Under each of the robot's two mop spindles goes a disc that carries the cloth and wets it. Owners pull it off by hand to wash the cloth.

Datum: the spindle's lower end, on its axis. The spindle has a hexagonal socket, 7.25 mm across flats and 12 mm deep, with a magnet at its end. The cloth is a ring 136 mm across, 5 mm thick, with a 37 mm hole that stretches a little; its underside must lie 14 mm below the datum. It clings to a ring of hook tape, 126 mm outside, 92 mm inside and 0.8 mm thick. Water drips from a fixed nozzle 39.7 mm off the axis.

Beyond 13 mm from the axis nothing may stand higher than 4.5 mm below the datum. The disc turns at 200 rpm, with 0.15 N m and 3 N of pressure. We need 600,000 a year.

Water has to get from a still nozzle into a turning cloth, so the disc's upper side carries a round gutter, 8 mm wide, under the nozzle's circle. Spin throws the water outward, so twelve 4 mm holes lie at the gutter's outer wall and let it down into the cloth, inside the ring of hook tape.

I mould the disc in ABS, 130 mm across and 2 mm thick, with six low ribs. Outside the drive in its middle, its highest edge is 5 mm below the datum. A recess of 0.6 mm takes the tape, so that only the hooks stand proud. A hub of 38 mm stretches the cloth's hole and centres it.

The drive is a hexagon of 7 mm, loose enough to pull out. At 0.15 N m its shear stress is about 150 / (0.188 x 7^3) = 2.3 MPa. It ends 2.4 mm short of the magnet, and a steel screw in its tip fills that gap: the magnet holds the screw's head, and a hand's pull frees it.

The model, in CadQuery:

```python
"""Pad disc. Its axis is z, upward; the datum, the spindle's lower end, is at z = 12."""

from math import cos, hypot, pi, radians, sin, tan
import cadquery as cq

DRAFT = 0.5
PILOT = 2.3
SIDES = (1, -1)
PAD_X, PAD_Y, PAD_D, PAD_T, PAD_HOLE = 70, 96, 136, 5, 37
HOOK_SHEET, HOOK_SEAT = (126, 92, 0.8), 0.6  # its hooks sink 0.2 into the pad's loop backing
PAD_SINK = 2
PAD_HEX, PAD_PLUG_Z = 7, 24
PAD_KEEPER_Z = PAD_PLUG_Z - 2.42  # a steel screw's head meets the spindle's magnet
DRIPS = [(s * 103, 118) for s in SIDES]
DRIP_GUTTER, DRIP_WALL, DRIP_HOLE = 8, 1.5, 4


def polar(r, angle):
    return r * cos(radians(angle)), r * sin(radians(angle))


under, top, drip = PAD_T - PAD_SINK, PAD_T - PAD_SINK + 2, hypot(DRIPS[0][0] - PAD_X, DRIPS[0][1] - PAD_Y)
lean = tan(radians(DRAFT))
# a gutter under the drip nozzle; it drains into the cloth at its outer wall, where the spin gathers the water
outer, inner = 2 * drip + DRIP_GUTTER, 2 * drip - DRIP_GUTTER

# half section, as (radius, z)
section = [
    (0, 9.6),
    (3.5 - (9.6 - under + 3) * lean, 9.6),
    (3.5, under - 3),
    ((PAD_HOLE + 1) / 2, under - 3),
    ((PAD_HOLE + 1) / 2, under),
    # seat of the hook sheet
    (HOOK_SHEET[1] / 2 - 0.2, under),
    (HOOK_SHEET[1] / 2 - 0.2, under + HOOK_SEAT),
    (HOOK_SHEET[0] / 2 + 0.2, under + HOOK_SEAT),
    (HOOK_SHEET[0] / 2 + 0.2, under),
    (PAD_D / 2 - 3, under),
    (PAD_D / 2 - 3, top),
    # gutter walls
    (outer / 2 + DRIP_WALL, top),
    (outer / 2 + DRIP_WALL - 2 * lean, top + 2),
    (outer / 2 + 2 * lean, top + 2),
    (outer / 2, top),
    (inner / 2, top),
    (inner / 2 - 2 * lean, top + 2),
    (inner / 2 - DRIP_WALL + 2 * lean, top + 2),
    (inner / 2 - DRIP_WALL, top),
    # recess around the boss
    ((PAD_HOLE - 3) / 2, top),
    ((PAD_HOLE - 3) / 2 - 3 * lean, under - 1),
    (5.5 + 3 * lean, under - 1),
    (5.5, top),
    (5.5 - (11.95 - top) * lean, 11.95),
    (0, 11.95),
]
disc = cq.Workplane("XZ").polyline(section).close().revolve(360, (0, 0, 0), (0, 1, 0), clean=False)

# ribs
for x0, x1 in [(drip + 5, PAD_D / 2 - 4), (PAD_HOLE / 2 - 1, drip - 5)]:
    disc = disc.union(
        cq.Workplane("XY", origin=(0, 0, top))
        .polarArray((x0 + x1) / 2, 0, 360, 6)
        .rect(x1 - x0, 1.4)
        .extrude(1.8, taper=DRAFT),
        clean=False,
    )

# drain holes
disc = disc.cut(
    cq.Workplane("XY", origin=(0, 0, under))
    .polarArray((outer - DRIP_HOLE) / 2 - 0.2, 15, 360, 12)
    .circle(DRIP_HOLE / 2)
    .extrude(top - under),
    clean=False,
)

# hexagon with its pilot hole
disc = disc.union(
    cq.Workplane("XY", origin=(0, 0, 11.95))
    .polyline([polar(PAD_HEX / 2 / cos(pi / 6), (k + 0.5) * 60) for k in range(6)])
    .close()
    .extrude(PAD_KEEPER_Z - 11.95, taper=DRAFT),
    clean=False,
)
pilot_r, pilot_depth = (PILOT + 0.05) / 2, PAD_KEEPER_Z - 11.4
disc = disc.cut(
    cq.Workplane(
        obj=cq.Solid.makeCone(pilot_r - pilot_depth * lean, pilot_r, pilot_depth, cq.Vector(0, 0, 11.4), cq.Vector(0, 0, 1))
    ),
    clean=False,
)

result = disc
```
